- Carries the front bush of a sliding rod in front of a shear's apron. Two such rods hold a support bar for large sheets.
- Datum: the apron's front face and the rod's axis. The apron is 8 mm thick and has a 26 mm hole for the rod. From 13 mm above the rod's axis it bends back, with an outer radius of 18 mm.
- The rod is 25 mm thick and slides out by 300 mm. Its bush is 28 mm outside and 20 mm long.
- The rear bush is centred 83 mm behind the apron's face. The two seats must line up after welding.
- With the support pushed in, the bar's rear face stands 67 mm in front of the apron. Pulled out, the bar's middle is 392 mm in front of it.
- Worst load: a whole 47 kg sheet over one rod, 460 N at the bar.
- Hands and sheet edges pass here, and grinding dust settles.
- 120 pieces a year.

The rod's load works on a long lever, so the distance between its bushes matters most. This tube moves the front bush out as far as the bar allows.

- **65 mm long:** 2 mm remain to the bar when it is pushed in. The bushes are then 138 mm apart, and the rear one takes 460 x 337 / 138 = 1.1 kN. With the front bush at the apron itself they would be 73 mm apart, and it would take 460 x 402 / 73 = 2.5 kN.
- **40 mm outside, 28 mm bore:** the front bush takes 1.1 + 0.46 = 1.6 kN, 55 mm from the apron. That bends the tube's root by 1600 x 55 / 4775 = 18 N/mm².
- **Bore of one diameter:** a single boring bar can finish it together with the rear bush's seat. On its way it opens the apron's 26 mm hole to 28 mm, which does no harm, since the rod runs clear there.
- **Lead-in at the bore's front, 1 mm long at 20°:** the bush has a wall of only 1.5 mm and is about 0.05 mm larger than its seat, so a sharp edge could catch and shave it. The chamfer opens the mouth to 28.7 mm and leaves 19 of the bush's 20 mm seated. It is cut in the same setting as the bore.

It is turned from S235 bar, drilled 25 mm, welded to the apron, and bored to size only then, because welding tilts it. At the top, where the apron bends back, the weld must fill a gap of up to 1.4 mm.

CAD program (FreeCAD, mm):

```python
"""Rod sleeve. It carries the rod's front bush out to the bar, so that the rod is guided over six diameters"""

import FreeCAD as App
import Part
from FreeCAD import Vector

PULL_SLEEVE = (40, 65)
PULL_BUSH = (28, 20)
LEAD_IN = (1, 0.364)  # length and depth of the chamfer at the bore's front, 20 degrees

# a bar with chamfered ends
sleeve = Part.makeCylinder(PULL_SLEEVE[0] / 2, PULL_SLEEVE[1])
rims = [e for e in sleeve.Edges if isinstance(e.Curve, Part.Circle)]
sleeve = sleeve.makeChamfer(0.5, rims)

sleeve = sleeve.cut(Part.makeCylinder(PULL_BUSH[0] / 2, PULL_SLEEVE[1]))

# the bush is pressed in from the front, over this chamfer
seat = PULL_BUSH[0] / 2
sleeve = sleeve.cut(Part.makeCone(seat, seat + LEAD_IN[1], LEAD_IN[0], Vector(0, 0, PULL_SLEEVE[1] - LEAD_IN[0])))

result = sleeve
Part.show(result)
```
